Needed: the large gear that slows a chaff cutter's rotor down to roller speed. Axial positions are from its inner side, outward.

- Pinion: module 2.5, 20 teeth, 20 degrees, 26 mm wide, from 2 mm inward to 24 mm outward. Centres are 230 mm apart, and the ratio is 8.2.
- Shaft: 25 mm. An M6 bolt crosses it 27 mm outward and is the only drive. A retaining ring sits 34 mm outward.
- After the bolt shears at 210 N·m, the gear turns on the shaft.
- Behind it, the ends of two gear studs reach to 4 mm from its inner side, and the upper roller's shaft and gear hub to 3 mm.
- A guard stands 40 mm outward. It covers the gear from above down to 44.5 mm below its centre; the frame is open below that.
- The bolt's hole must be drilled square to the shaft without touching the teeth.
- Speed: 57 rpm, in dust.
- 600 a year.

The ratio and centres give 164 teeth and a gear 415 mm across. Cut from solid plate, most of it would become chips, so it is sand-cast iron with six spokes, then milled, bored and hobbed.

The back is flat, because it turns close past the two stud ends and the upper roller's shaft and gear hub. Rim and teeth are 18 mm wide, inside the pinion's width, with about 20 mm of iron below the tooth roots. The spokes are about 18 mm wide and 12 mm thick. As the bolt shears, the tooth force is 210 / 0.205 = 1,020 N. Shared by six spokes, that gives about 170 × 170 / 648 = 45 MPa at the hub.

The 56 mm hub is 34 mm long and stands proud of the rim. The 6.2 mm cross hole then passes 5.9 mm clear of the rim, so a slim drill can reach it. There is no keyway: the bolt must be the only drive. Six 6.6 mm holes in the spokes hold the casting on the mill.

The guard in the brief leaves the gear's lowest 207.5 - 44.5 = 163 mm turning in the open, where teeth and spokes can catch a hand. No shape of the gear cures that, so the guard's designer is asked to carry the guard down by at least 180 mm, closed on both sides of the gear, at both ends and below it. Its floor then lies at least 180 - 163 = 17 mm below the teeth. Its inner wall belongs against the frame's rail, 38 mm behind the gear, so that no hand can reach over it. The gear must not run until this guard is on.

The model, in FreeCAD:

```python
"""Feed gear."""

import FreeCAD as App
import Part
from FreeCAD import Vector
from math import acos, atan2, cos, degrees, radians, sin, tan

CLEAR = {5: 5.5, 6: 6.6, 8: 9, 10: 11}  # clearance holes
SHAFT_D = 25
MODULE = 2.5
BACKLASH = 0.1
GEAR_TEETH = 164
GEAR_X, GEAR_FACE, GEAR_L, GEAR_RIM, GEAR_WEB = 198, 18, 34, 182, 12  # the hub stands proud, so that the shear bolt's drill clears the rim
HUB_D = 56
DRAFT = 2
SHEAR_X, SHEAR_D = GEAR_X + GEAR_L - 7, 6.2  # an M6 bolt's plain shank drives the rollers; it shears at 210 N m


def polar(r, angle):
    return Vector(r * cos(radians(angle)), r * sin(radians(angle)), 0)


def gear_outline(module, teeth):
    """Involute spur teeth, 20 degree pressure angle, with a tooth on +X."""
    pitch = module * teeth / 2
    base, root, tip = pitch * cos(radians(20)), pitch - 1.25 * module, pitch + module
    involute = lambda r: tan(acos(base / r)) - acos(base / r)
    half = lambda r: 90 / teeth + degrees(involute(pitch) - involute(r) - BACKLASH * module / 4 / pitch)
    edges = []
    for i in range(teeth):
        mid = 360 / teeth * i
        rise = [polar(r, mid - half(r)) for r in (root, pitch, tip)]
        fall = [polar(r, mid + half(r)) for r in (tip, pitch, root)]
        edges += [
            Part.Arc(*rise).toShape(),
            Part.Arc(rise[-1], polar(tip, mid), fall[0]).toShape(),
            Part.Arc(*fall).toShape(),
            Part.Arc(fall[-1], polar(root, mid + 180 / teeth), polar(root, mid + 360 / teeth - half(root))).toShape(),
        ]
    return Part.Wire(edges)


def gear_window():
    """One window through the web, on +X, drafted from z = 0."""
    high = polar(206, 26) + Vector(-10, 0, 0)
    slope = degrees(atan2(high.y, high.x - 18))
    x, y = high.x - 48, high.y - 48 / tan(radians(45 - slope / 2))
    corners = [  # centre, radius, start and end angle
        (Vector(18 + 16 / sin(radians(slope)), 0, 0), 16, 90 + slope, 270 - slope),
        (Vector(x, -y, 0), 48, -90 - slope, 0),
        (Vector(x, y, 0), 48, 0, 90 + slope),
    ]
    sections = []
    for z in (0, GEAR_FACE):
        grow = z * tan(radians(DRAFT))
        arcs = [
            [centre + polar(r + grow, a) + Vector(0, 0, z) for a in (start, (start + end) / 2, end)]
            for centre, r, start, end in corners
        ]
        edges = []
        for i, arc in enumerate(arcs):
            edges += [
                Part.Arc(*arc).toShape(),
                Part.LineSegment(arc[-1], arcs[(i + 1) % 3][0]).toShape(),
            ]
        sections.append(Part.Wire(edges))
    return Part.makeLoft(sections, True, True)


def gear_wheel(outer, end):
    """The feed gear's body, with a flat back."""
    lean = tan(radians(DRAFT))
    profile = Part.makePolygon([Vector(x, 0, z) for x, z in [
        (0, 0),
        (outer, 0),
        (outer, GEAR_FACE),
        (GEAR_RIM + lean * (GEAR_FACE - GEAR_WEB), GEAR_FACE),
        (GEAR_RIM, GEAR_WEB),
        (HUB_D / 2 + lean * (end - GEAR_WEB), GEAR_WEB),
        (HUB_D / 2, end),
        (0, end),
        (0, 0),
    ]])
    wheel = Part.Face(profile).revolve(Vector(0, 0, 0), Vector(0, 0, 1), 360)
    wheel = wheel.makeFillet(3, [
        e for e in wheel.Edges
        if isinstance(e.Curve, Part.Circle) and abs(e.Curve.Center.z - GEAR_WEB) < 1
    ])
    window = gear_window()
    for i in range(6):
        wheel = wheel.cut(window.rotated(Vector(0, 0, 0), Vector(0, 0, 1), 30 + 60 * i))
    return wheel


shear_hole = Part.makeCylinder(
    SHEAR_D / 2, HUB_D + 4, Vector(-(HUB_D + 4) / 2, 0, SHEAR_X - GEAR_X), Vector(1, 0, 0)
)

teeth = Part.Face(gear_outline(MODULE, GEAR_TEETH)).extrude(Vector(0, 0, 100))
teeth.translate(Vector(0, 0, -50))

gear = gear_wheel(MODULE * (GEAR_TEETH + 3) / 2, GEAR_L)
gear = gear.cut(Part.makeCylinder(SHAFT_D / 2, GEAR_L))
for i in range(6):  # hold it on the mill
    gear = gear.cut(Part.makeCylinder(CLEAR[6] / 2, GEAR_L, polar(160, 60 * i)))
gear = gear.cut(shear_hole).common(teeth)

result = gear
Part.show(result)
```
